A frame of aluminium box sections carries a bomb containment pot above a robot's deck. It needs four feet that pass a downward blow from the frame into the hull; that makes 80 a year.

Take the deck's top face and the hull's centre line as datum. Each foot stands under the end of a beam 20 mm wide, whose underside is 28.5 mm above the deck. Below the deck, which is 2.5 mm thick, an upright web 4 mm thick, in line with the beam, runs from 257 to 332 mm off the centre line. On the deck an upstand's outer face is at 257 mm, and a sealing flange begins at 283.5 mm; keep clear of both.

The frame itself gives way at about 35 kN, estimated, spread over the four feet. The feet must outlast it. The space is dry.

Sawn from 20 mm square 6061-T6 bar, 28.5 mm long: the foot needs no other work. It is a common alloy for box sections, and welds to them.

The beam's width gives 20 mm one way. Across that there are 26.5 mm between upstand and flange, and 20 mm leaves 4 mm to the first and 2.5 mm to the second. Across the hull, the foot's full 20 mm then lie over the web.

A quarter of 35 kN is 8.75 kN, and on the foot's 400 mm² that is 22 MPa. Its lower end bears harder, for only the 4 mm web backs the deck: with 2.5 mm of spread through the deck on each side, that is a strip of 9 by 20 mm, and 49 MPa. Even the softened metal beside a weld bears about 110 MPa. The foot is hardly longer than it is wide, so it can't buckle. A tube would save a few grams but would cut into the thin deck with its edges, so the bar stays solid.

CAD program (build123d, mm):

```python
"""Frame foot. Stands on the deck, over a web of the hull.

The origin is the middle of its underside, on the deck's top face and 271 off the hull's centre line. DECK_Z, PLATE_Z, PLINTH_Z and FRAME_Z are heights above the ground.
"""

from build123d import *

DECK_Z = 478
RIB_D = 20
GASKET_T = 2
PLATE_Z = DECK_Z + GASKET_T  # lower edge of the plinth, the sheet cover that the frame is welded into
PLINTH_H, PLINTH_T = 88, 1.5
PLINTH_Z = PLATE_Z + PLINTH_H
BEAM_H = 60
FRAME_Z = PLINTH_Z - PLINTH_T
BASE = (Align.CENTER, Align.CENTER, Align.MIN)

with BuildPart() as foot:
    Box(RIB_D, RIB_D, FRAME_Z - BEAM_H - DECK_Z, align=BASE)

result = foot.part
```
